A wrist joint's brake slips at a torque that the fitter sets by squeezing a spring. I need the part that does the squeezing.

Measure up from the plate under the spring, z = 0. The wave spring is 20.4 to 26 mm in diameter, 3.5 mm high when free, and gives 30 N at 1.5 mm. That corresponds to 0.25 N m of slip, to be set within 5%. The shaft is threaded M20 x 0.75, and two flats interrupt the thread. An encoder ring is fitted later, with its underside at z = 4.5. A solenoid, also fitted later, has its side 16 mm from the shaft's axis.

The fitter reaches in from above only. The setting must then stay put at 3,030 rpm. Twelve thousand a year.

Fine setting comes from the thread. The spring's rate is 30 / 2 = 15 N/mm, so one turn of 0.75 mm changes the force by 11 N. Five per cent is 1.5 N, or about 48° of turn, which is easy to hit by hand.

The fitter reaches it from above, so I use a plain ring, 28 mm across, with four 1.6 mm holes on a 24 mm circle for a pin spanner. It covers the spring fully and clears the solenoid by 2 mm. The holes keep 1.2 mm of metal on each side.

At 2.5 mm thick it has just over three threads, ample for 30 N, and ends 0.5 mm below the encoder ring. Threadlocker holds the setting, since there is no height for a second nut.

It is turned from free-cutting steel hollow bar, which threads cleanly, and blackened against rust. That layer is about 1 µm, too thin to bind in a fine thread.

The model, in CadQuery:

```python
"""Small brake nut. Its underside is z = 0 here, 1.5 mm above the plate under the spring."""

import cadquery as cq

shaft_r = 10
washer_r = 14
t, holes, hole_d = 2.5, 4, 1.6  # sets the slip torque; turned by a pin spanner

nut = (
    cq.Workplane("XY")
    .circle(washer_r)
    .circle(shaft_r)
    .extrude(t)
    .cut(
        cq.Workplane("XY")
        .polarArray((shaft_r + washer_r) / 2, 180 / holes, 360, holes)
        .circle(hole_d / 2)
        .extrude(t)
    )
)

result = nut
```
